Job: close the mouth of a motor's winding slot, so that no wire touches the iron or falls into the rotor's gap.

- The slot's floor towards the bore is formed by two tooth tips, 7.7 mm across in all, with a 3 mm mouth between them.
- From there the slot widens by 10° on each side. A paper liner, 0.25 mm thick, covers both flanks and ends at the tips.
- The core is 56 mm long; the liner stands out 3 mm at each end.
- Surface path from wire to tooth tip, past the liner's edge: 5 mm.
- 310 V; winding at 125 °C, with switches that open at 150 °C.
- It is drawn in endways together with the coil.
- 7,200 a year.

A flat strip would close the mouth but leave the liner's edges open to the wire. The wedge is therefore a U. Its web lies on the tooth tips, and its two legs run 5 mm up inside the liner, which gives the surface path asked for.

Aramid paper bears 180 °C, 30 K above the switches' setting. At 0.5 mm it bridges the 3 mm mouth and takes little room from the copper.

The web is 7.2 mm across, the slot's width less the liner. The legs lean out 10° to lie along the flanks. The length is 62 mm, flush with the liner's ends. Blanks are cut on a steel-rule die and bent hot over a form, with 0.5 mm inside the bends.

CAD program (CadQuery, mm):

```python
"""Slot wedge. The origin is on the motor's axis, level with one end of the wedge; x runs outward along the slot's middle, and the web lies on the tooth tips at x = SLOT_FROM."""

import math
import cadquery as cq

SHEET_T = 0.5
SHEETS = 112
STACK_L = SHEETS * SHEET_T
SLOTS = 18
TOOTH_W = 8.5
SLOT_FROM = 46.4
LINER_T, LINER_OVER = 0.25, 3
WEDGE_T, WEDGE_LEG, WEDGE_BEND = 0.5, 5, 0.5  # its legs lap the liner, for creepage to the tooth tips
LINER_L = STACK_L + 2 * LINER_OVER


def polar(r, angle):
    return r * math.cos(math.radians(angle)), r * math.sin(math.radians(angle))


def tan(angle):
    return math.tan(math.radians(angle))


SLOT_LEAN = 180 / SLOTS


def slot_flank(x, inset=0):
    """Half a slot's width, so far inside its flanks."""
    return x * tan(SLOT_LEAN) - (TOOTH_W / 2 + inset) / polar(1, SLOT_LEAN)[0]


def wedge_section():
    """Half of a U that lies on the tooth tips, with its legs inside the liner."""
    (x, y), half = polar(WEDGE_LEG, SLOT_LEAN), slot_flank(SLOT_FROM, LINER_T)
    across, along = polar(WEDGE_T, SLOT_LEAN)
    outer_r = WEDGE_BEND + WEDGE_T
    bend_x = SLOT_FROM + outer_r
    bend_y = slot_flank(bend_x, LINER_T + outer_r)

    def on_bend(r, angle):
        dx, dy = polar(r, angle)
        return bend_x + dx, bend_y + dy

    leg_end, middle = 90 + SLOT_LEAN, 135 + SLOT_LEAN / 2
    return (
        cq.Workplane("XY")
        .moveTo(SLOT_FROM, 0)
        .lineTo(*on_bend(outer_r, 180))
        .threePointArc(on_bend(outer_r, middle), on_bend(outer_r, leg_end))
        .lineTo(SLOT_FROM + x, half + y)
        .lineTo(SLOT_FROM + x + along, half + y - across)
        .lineTo(*on_bend(WEDGE_BEND, leg_end))
        .threePointArc(on_bend(WEDGE_BEND, middle), on_bend(WEDGE_BEND, 180))
        .lineTo(SLOT_FROM + WEDGE_T, 0)
        .close()
    )


wedge = wedge_section().extrude(LINER_L).mirror("XZ", union=True)

result = wedge
```
